- Carries a robot vacuum's sprung right wheel and keeps its dust out of the body.
- Datum: x outward from the robot's middle, y forward from the axle, z up from the ground.
- Chassis floor top z 15.5; deck underside 75.5. Beyond radius 148 from the middle, stay below 73.
- Tyre 70 × 15, centre x 114.5, z 35; drops 26.
- Arm: barrel x 104.4–138.8 on a 3 × 40 pin at y 55, z 25. Its 5.4 lug must stop at y −20.3, z 55.7, with 20 N.
- Motor, 24.4 across, points inboard; axis y 47, z 54 when up, y 34.7, z 47 when down.
- A chassis wall from floor to deck shuts the motor's room off from the electronics, but for a 4 × 8 slot for the leads. Inside, the room is x 83.6–101.7, y 20.9–63.6, open toward the wheel.
- Spring, 7 across, along x 130, z 71.3, hooked at y −31; 10 N.
- Floor holes: 3.4 at (110, −45.5), (134, −45.5), (97, 59); 3.1 at (122, −43); 3.1 slot at (106, 67).
- Switch on the floor: x 108–121, y 57–64, 5.8 high, terminals forward.
- 60,000 yearly.

This is a box open at the foot, moulded in ABS with 2 mm walls. Slides form the side openings.

Inside it is 35.2 × 101.5, which leaves over 2 between the tyre and the walls and 0.3 at each end of the arm's barrel. Holes of 2.96 in both side walls grip the pin.

The motor's window runs down to the foot, so the arm goes in from below, swung to its dropped position. It leaves about 1 round the motor at both ends of travel. Dust can pass this window. The chassis wall round the motor holds back most of it, but not all: the slot for the leads is open, and the wall's two ends stand 0.3 to 2.5 off this part, since both lean away with their draft and the front end meets a rounded corner. Foam tape down both joints and a foam plug round the leads must close these gaps.

A rib hangs from the roof to z 58.4 and stops the lug. The spring lies in a roof slot 8.4 wide and hooks into a tab on the rear wall. The tab is pulled lengthwise: 10 N over 3 × 2 mm is 1.7 MPa. The roof ends 0.3 under the deck, which closes the slot.

Two 3 mm dowels locate the foot, and three bosses 10 high take screws from below. A notch in the front wall clears the switch.

The model, in FreeCAD:

```python
"""Right wheel housing."""

import math
import FreeCAD as App
import Part
from FreeCAD import Vector


def polar(length, angle, start=(0, 0)):
    return start[0] + length * math.cos(math.radians(angle)), start[1] + length * math.sin(math.radians(angle))


def swung(point, angle, about=(0, 0)):
    u, v = point[0] - about[0], point[1] - about[1]
    return polar(math.hypot(u, v), math.degrees(math.atan2(v, u)) + angle, about)


WALL, THIN_WALL, RIB = 2, 1.6, 1.2
DRAFT = 0.6
KISS_OFF = 3  # lean of hidden notches, hooks and open channels, where steel shuts on steel
COVE = WALL / 2
RIB_COVE = RIB / 2
PRESS, RUN, GAP = 0.04, 0.2, 0.3  # interference, running play, room between mouldings
PILOT = 2.3
BOSS = 6.5
BOSS_H = 10
SMALL_BOSS = 5.4
DOWEL_D = 3
DOWEL_BOSS = 4.6
PILOT_DEPTH = 8.5
FLOOR_Z, FLOOR_TOP = 13.5, 15.5  # chassis floor
LEDGE_Z = 73.2
DECK_Z = 75.5
RIM_FRONT_R = 150.5
BUMPER_R = 165
SWITCH_T = 5.8
TRACK = 229
WHEEL_R = 35
ARM_X = 123  # inner face of the gearbox; its sizes run forward, up and outward from the axle
PIVOT = (55, -10)
PIVOT_D = 3
DROP = 27
PIVOT_Y, PIVOT_Z = PIVOT[0], WHEEL_R + PIVOT[1]
STOP_LUG = swung((-26, FLOOR_TOP + SMALL_BOSS / 2 - WHEEL_R), -DROP, PIVOT)  # lands on the floor at full drop
SPRING_D = 7
SPRING_X, SPRING_Y, SPRING_Z = 130, (-31, PIVOT_Y - 5), DECK_Z - SPRING_D / 2 - 0.7  # it pulls high over the pivot, so that a dropped wheel still presses on the floor
BAY_X, BAY_Y, BAY_TOP = (104, 139.2), (-38.5, 63), DECK_Z - GAP - WALL  # inside of the wheel housing, 3 clear of the tyre
HOUSING_SCREWS, HOUSING_DOWELS = [(110, -45.5), (134, -45.5), (97, 59)], [(122, -43), (106, 67)]
MOTOR_WINDOW = [(21.5, FLOOR_TOP), (48.5, FLOOR_TOP), (48.5, 38), (60.3, 46, 4), (60.3, 67.5, 6), (21.5, 67.5, 6)]  # y, z
UP = Vector(0, 0, 1)


def lean(z0, z1, draft=DRAFT):
    return abs(z1 - z0) * math.tan(math.radians(draft))


def block(x0, x1, y0, y1, z0, z1, draft=DRAFT):
    """A block drawn from z0 to z1, its sides leaning in toward z1."""
    inset = lean(z0, z1, draft)
    low, high = (0, inset) if z1 > z0 else (inset, 0)
    # a wedge tapers along y, so it is made lying down and then stood up
    wedge = Part.makeWedge(x0 + low, min(z0, z1), -y1 + low, -y1 + high, x0 + high,
                           x1 - low, max(z0, z1), -y0 - low, -y0 - high, x1 - high)
    return wedge.rotated(Vector(0, 0, 0), Vector(1, 0, 0), 90)


def peg(d, at, z0, z1, draft=DRAFT):
    """A round peg drawn from z0 to z1, narrowing toward z1."""
    return Part.makeCone(d / 2, d / 2 - lean(z0, z1, draft), abs(z1 - z0), Vector(at[0], at[1], z0), Vector(0, 0, z1 - z0))


def ring(outer_r, inner_r, z0, z1):
    base = Vector(0, 0, z0)
    return Part.makeCylinder(outer_r, z1 - z0, base).cut(Part.makeCylinder(inner_r, z1 - z0, base))


def link(a, b, width, z0, z1):
    """A bar with round ends at a and b."""
    a, b = Vector(a[0], a[1], z0), Vector(b[0], b[1], z0)
    along = (b - a).normalize() * (width / 2)
    side = Vector(-along.y, along.x, 0)
    edges = [
        Part.LineSegment(a - side, b - side).toShape(),
        Part.Arc(b - side, b + along, b + side).toShape(),
        Part.LineSegment(b + side, a + side).toShape(),
        Part.Arc(a + side, a - along, a - side).toShape(),
    ]
    return Part.Face(Part.Wire(edges)).extrude(Vector(0, 0, z1 - z0))


def level(part, z):
    """The edges that lie at height z."""
    return [e for e in part.Edges if abs(e.CenterOfMass.z - z) < 1e-3]


def dished_housing(grow, z0, z1, r):
    """The housing's outline drawn from z0 to z1, with its edge at z1 rounded."""
    (x0, x1), (y0, y1) = BAY_X, BAY_Y
    squares, quarters = [], []
    for x, y, corner_r, turn in [(x1 - 6, y1 - 6, 6, 0), (x0 + 2, y1 - 2, 2, 90), (x0 + 2, y0 + 2, 2, 180), (x1 - 2, y0 + 2, 2, 270)]:
        centre, corner_r = Vector(x, y, z0), corner_r + grow
        squares.append(Part.makeBox(corner_r + 1, corner_r + 1, z1 - z0, centre).rotated(centre, UP, turn))
        quarters.append(Part.makeCone(corner_r, corner_r - lean(z0, z1), z1 - z0, centre, UP, 90).rotated(centre, UP, turn))
    solid = block(x0 - grow, x1 + grow, y0 - grow, y1 + grow, z0, z1)
    for square in squares:
        solid = solid.cut(square)
    solid = solid.multiFuse(quarters).removeSplitter()
    return solid.makeFillet(r, level(solid, z1))


def wheel_bay():
    corner = ring(BUMPER_R, RIM_FRONT_R - 2 * WALL - 0.5, LEDGE_Z - GAP - WALL, DECK_Z)
    return dished_housing(0, FLOOR_TOP, BAY_TOP, COVE).cut(corner)


def switch_notch():
    """Room for the drop switch in the housing's front wall."""
    return block(TRACK / 2 - 7, TRACK / 2 + 7, BAY_Y[1] - 1, BAY_Y[1] + 2.6, FLOOR_TOP + SWITCH_T + GAP, FLOOR_TOP, -KISS_OFF)


def motor_window():
    x0, x1 = BAY_X[0] - WALL, BAY_X[0] + 1
    points = [Vector(x0, c[0], c[1]) for c in MOTOR_WINDOW]
    window = Part.Face(Part.makePolygon(points + points[:1])).extrude(Vector(x1 - x0, 0, 0))
    for y, z, r in (c for c in MOTOR_WINDOW if len(c) == 3):
        middle = Vector((x0 + x1) / 2, y, z)
        window = window.makeFillet(r, [e for e in window.Edges if (e.CenterOfMass - middle).Length < 1e-3])
    return window


stop_z, rim = WHEEL_R + STOP_LUG[1] + SMALL_BOSS / 2, RIM_FRONT_R - WALL - 0.5

housing = dished_housing(WALL, FLOOR_TOP, BAY_TOP + WALL, WALL)
housing = housing.cut(ring(BUMPER_R, rim, LEDGE_Z - GAP, DECK_Z))  # its corner passes under the shell's rim

# screw bosses, each turned so that its seam lies inside its web
boss_top = FLOOR_TOP + BOSS_H
pads = []
for (x, y), turn in zip(HOUSING_SCREWS, (90, 90, 0)):
    pads.append(peg(BOSS, (x, y), FLOOR_TOP, boss_top).rotated(Vector(x, y, 0), UP, turn))
for x, y in HOUSING_SCREWS[:2]:
    pads.append(block(x - THIN_WALL / 2, x + THIN_WALL / 2, y, BAY_Y[0] - 1, FLOOR_TOP, boss_top))
x, y = HOUSING_SCREWS[2]
pads.append(block(x, BAY_X[0] - 1, y - THIN_WALL / 2, y + THIN_WALL / 2, FLOOR_TOP, boss_top))

# locating pins, each on a low boss that is tied to its wall
roots = [(HOUSING_DOWELS[0][0], BAY_Y[0]), (HOUSING_DOWELS[1][0] - 1.5, BAY_Y[1])]
for at, root in zip(HOUSING_DOWELS, roots):
    pads.append(link(at, root, DOWEL_BOSS, FLOOR_TOP, FLOOR_TOP + WALL))
    pads.append(Part.makeCylinder(DOWEL_D / 2, FLOOR_TOP - FLOOR_Z - 0.8, Vector(at[0], at[1], FLOOR_Z + 0.8)))
    pads.append(peg(DOWEL_D, at, FLOOR_Z + 0.8, FLOOR_Z + RUN, 35))
housing = housing.multiFuse(pads).removeSplitter()

housing = housing.cut(wheel_bay())
for at in HOUSING_SCREWS:
    housing = housing.cut(peg(PILOT + 0.1, at, FLOOR_TOP, FLOOR_TOP + PILOT_DEPTH))
housing = housing.removeSplitter()

# upper stop of the arm
stop = block(ARM_X + GAP, ARM_X + GAP + WALL, BAY_Y[0], -14, BAY_TOP, stop_z)
housing = housing.fuse(stop).removeSplitter()
stop_root = []  # where the stop meets the rear wall and its cove
for e in housing.Edges:
    c = e.CenterOfMass
    if abs(c.x - (ARM_X + GAP + WALL / 2)) < WALL / 2 + 0.1 and BAY_Y[0] < c.y < BAY_Y[0] + 2 and stop_z - 0.1 < c.z < BAY_TOP - 0.01:
        stop_root.append(e)
housing = housing.makeFillet(RIB_COVE, stop_root)

# spring slot and hook
housing = housing.cut(block(SPRING_X - 4.2, SPRING_X + 4.2, BAY_Y[0] + GAP, SPRING_Y[1] + 6, BAY_TOP + WALL, SPRING_Z + 1))
hook_end = SPRING_Y[0] + 3.5
hook = Part.makeBox(5, hook_end - BAY_Y[0], 2, Vector(SPRING_X - 2.5, BAY_Y[0], SPRING_Z - 1))
hook = hook.makeFillet(2, [e for e in hook.Edges if abs(e.CenterOfMass.y - hook_end) < 1e-3 and abs(e.CenterOfMass.z - SPRING_Z) < 1e-3])
housing = housing.fuse(hook).removeSplitter()
housing = housing.cut(Part.makeCylinder(WALL / 2, 2, Vector(SPRING_X, SPRING_Y[0] + 1, SPRING_Z - 1)))

housing = housing.cut(motor_window())
housing = housing.cut(Part.makeCylinder((PIVOT_D - PRESS) / 2, BAY_X[1] - BAY_X[0] + 2 * WALL, Vector(BAY_X[0] - WALL, PIVOT_Y, PIVOT_Z), Vector(1, 0, 0)))
housing = housing.cut(switch_notch())

result = housing.removeSplitter()
Part.show(result)
```
